- Keeps the control electronics of a teaching rig together, so that they can be wired once and carried as a unit.
- Datum: middle of the top face; x right, y back.
- Controller: sits on a thin base plate from x = -55 to 71 and y = -92 to -22, held by three M3 screws at (-36, -83.5), (16, -78.4) and (16, -50.4).
- Two self-adhesive wiring boards, 165 x 55 mm each, lie side by side, centred on (-5, 9) and (-5, 64).
- Below is a flat support, from y = -46.5 to 108.5, on which the unit rests loose.
- Load: about 0.3 kg of boards, plus fingers pushing wires in.
- Environment: dry classrooms. Quantity: one a year.

The boards need a flat, insulating carrier that stays stiff where it hangs over the front and back of its support. Plywood of 6 mm does that and takes the wiring boards' adhesive. It is routed to 180 x 204 mm with 2 mm corners, which leaves 10 mm in front of the controller's base and about 10 mm behind the rear wiring board.

The only holes are the controller's three, 3.4 mm for M3. They are countersunk from below, so that the screw heads are flush and the tray lies flat: one head is over the support, and another lies across its front edge. The wiring boards need no holes, as they are stuck on.

The tray's place is chosen for fingers pushing wires in. Tray and boards weigh about 4 N. With the support where the brief has it, they are centred some 50 mm behind its front edge, and the controller's front sockets lie 37 mm in front of it, so a push of about 5 N there would tip the tray, and a finger easily gives 10 N. So the tray, with all that it carries, sits 31 mm further back, centred on the support, which reaches from y = -77.5 to 77.5. The front sockets are then 6 mm in front of the support and the rearmost ones 11 mm behind it, while the weight is centred at least 75 mm inside either edge. The rear is the weaker side, and tips at 4 x 75 / 11 = 27 N, so the tray takes over 20 N on any socket.

CAD program (FreeCAD, mm):

```python
"""Tray."""

import FreeCAD as App
import Part
from FreeCAD import Vector

CLEAR = {3: 3.4, 4: 4.5, 5: 5.5}
SINK = {3: 6.72, 4: 8.96}  # ISO 10642 heads
TRAY_L, TRAY_W, TRAY_T, TRAY_CORNER, TRAY_AT = 180, 204, 6, 2, (305, 281)  # centred on its support from front to back, against tipping
MEGA_AT = (255, 195)
MEGA_HOLES = [(13.97, 2.54), (66.04, 7.62), (66.04, 35.56)]  # Arduino Mega 2560
TRAY_HOLES = [(MEGA_AT[0] - TRAY_AT[0] + x, MEGA_AT[1] - TRAY_AT[1] + y) for x, y in MEGA_HOLES]

tray = Part.makeBox(TRAY_L, TRAY_W, TRAY_T, Vector(-TRAY_L / 2, -TRAY_W / 2, -TRAY_T))
tray = tray.makeFillet(TRAY_CORNER, [e for e in tray.Edges if e.BoundBox.ZLength > TRAY_T / 2])

hole_r, sink_r = CLEAR[3] / 2, SINK[3] / 2
for x, y in TRAY_HOLES:
    at = Vector(x, y, -TRAY_T)
    tray = tray.cut(Part.makeCylinder(hole_r, TRAY_T, at))
    tray = tray.cut(Part.makeCone(sink_r, hole_r, sink_r - hole_r, at))

result = tray
Part.show(result)
```
